- Right side wall of a mask aligner. Datum: the exposure axis, x right, y to the rear; z = 0 on the base plate.
- It stands on the base plate and carries a rail bed at z 189, from y -168 to 322. Carriage blocks on that bed run between y -63 and 295, with 80 N.
- A cross bar 30 mm wide for the mask frame butts on the inner face at y 128 to 158, its underside at z 166.
- Pressing the wafer on the mask lifts the bar's end with 28 N, and the bed with 42 N at y -95.
- A bolt guide sits on the inner face at y -62 to -8, z 138 to 162.
- The stage's x micrometer sticks out to the right across the wall's line, its axis at y -130, z 79. Its knob is 42 mm across and is turned by hand.
- A hose and a sensor lead cross the wall's line at y -100, z 60 to 105. Four cable bundles arrive outside at z 25, y 150 to 240.
- Room: x 170 to 244.
- 40 a year, for a cleanroom.

Rail and mask frame both hang on this wall, so it is one solid piece of 6061 plate, 30 mm thick and 189 mm high, milled and anodised. The thickness leaves 11 mm of metal on each side of the M8 threads in its lower edge.

The top runs from y -150 to 322, under almost the whole bed, and three M6 screws hold the bed down against the mask frame's pull. The foot starts only at y -80. The front is cut away below a slope, and the micrometer, the hose and the sensor lead pass there. The carriage's blocks never come further forward than y -63, so their load always stands over the foot.

A window of 90 x 50 mm with 12 mm corners lets the cable bundles through at the height where they arrive.

Two 6 mm dowels set the wall on the base, one in a hole and one in a slot, so small errors in their pitch don't jam it. The bolt guide's M5 screws come from outside, sunk 20 mm. The holes in the edges need two more set-ups.

CAD program (CadQuery, mm):

```python
"""Right wall. Drawn from the exposure axis and the floor, with the top of the base plate at z 885.

The finished part has its own origin on its underside, at x 185, y 86, z 0 of the brief's datum.
"""

import cadquery as cq

PITCH = {3: 0.5, 4: 0.7, 6: 1, 8: 1.25}
PRESS = 0.02  # interference of pressed seats
PANEL_SHEET = 2
TIE_FOOT = 2
DECK = 885
BASE_PLATE_T = 18
WALL_IN, WALL_OUT, WALL_TOP, BED_TOP, PORTAL_Y = 170, 200, 1074, 1094, 322
WALL_X = (WALL_IN + WALL_OUT) / 2
WALL_FRONT = -150
RIGHT_WALL_THROAT = (-80, 1020)
DOWEL_D, DOWEL_DEPTH = 6, 11.5


def tapped(d, reach, face, points, into):
    """Blind tapped holes for a screw that reaches so far: the thread runs 2 pitches further, and the core hole 2 more."""
    pitch = PITCH[d]
    thread = face.pushPoints(points).circle(d / 2).extrude(into * (reach + 2 * pitch))
    core = face.pushPoints(points).circle(round(d - pitch, 1) / 2).extrude(into * (reach + 4 * pitch))
    return thread.union(core)


inside = cq.Workplane("YZ", origin=(WALL_IN, 0, 0))
outside = cq.Workplane("YZ", origin=(WALL_OUT, 0, 0))
bottom = cq.Workplane("XY", origin=(WALL_X, 0, DECK))
top = cq.Workplane("XY", origin=(WALL_X, 0, WALL_TOP))

throat_y, throat_z = RIGHT_WALL_THROAT
wall = (
    cq.Workplane("YZ", origin=(WALL_IN, 0, 0))
    .polyline([
        (throat_y, DECK), (PORTAL_Y, DECK), (PORTAL_Y, WALL_TOP),
        (WALL_FRONT, WALL_TOP), (WALL_FRONT, WALL_TOP - 6), (throat_y, throat_z),
    ])
    .close()
    .extrude(WALL_OUT - WALL_IN)
    .edges(cq.selectors.NearestToPointSelector((WALL_X, throat_y, throat_z)))
    .fillet(20)
)

# way for hoses and cables
window = cq.Workplane("XY", origin=(WALL_X, 195, 935)).box(60, 90, 50).edges("|X").fillet(12)
wall = wall.cut(window)

# Frame bar screws and bolt guide screws, M5
wall = (
    wall.copyWorkplane(outside)
    .pushPoints([(136, 1062), (150, 1062)])
    .cboreHole(5.5, 10, 5.5)
    .copyWorkplane(outside)
    .pushPoints([(-53, 1035), (-17, 1035)])
    .cboreHole(5.5, 10, 20)
)

# Wall dowels: a hole and a slot, to slip
wall = wall.cut(bottom.circle((DOWEL_D + PRESS) / 2).extrude(DOWEL_DEPTH))
wall = wall.cut(bottom.center(0, 250).slot2D(1.5 * DOWEL_D, DOWEL_D + PRESS, 90).extrude(DOWEL_DEPTH))

# Bed dowels: reamed under size
wall = wall.cut(top.pushPoints([(0, 15), (0, 312)]).circle((DOWEL_D - PRESS) / 2).extrude(-DOWEL_DEPTH))

# Frame screws M8x25, their heads sunk 9 into the base plate
wall = wall.cut(tapped(8, 25 + 9 - BASE_PLATE_T, bottom, [(0, -50), (0, 115), (0, 280)], 1))

# Bed screws M6x25, their heads sunk 7 into the bed
wall = wall.cut(tapped(6, 25 + 7 - (BED_TOP - WALL_TOP), top, [(0, -45), (0, 85), (0, 255)], -1))

# Cable bridge screws M4x8
wall = wall.cut(tapped(4, 8 - PANEL_SHEET, outside, [(165, DECK + 11), (225, DECK + 11)], -1))

# Tie mount screws M3x8
wall = wall.cut(tapped(3, 8 - TIE_FOOT, outside, [(-60, 925), (100, 925)], -1))
wall = wall.cut(tapped(3, 8 - TIE_FOOT, inside, [(275, 915), (130, 990), (162, 1010)], 1))

result = wall.translate((-WALL_X, -(WALL_FRONT + PORTAL_Y) / 2, -DECK))
```
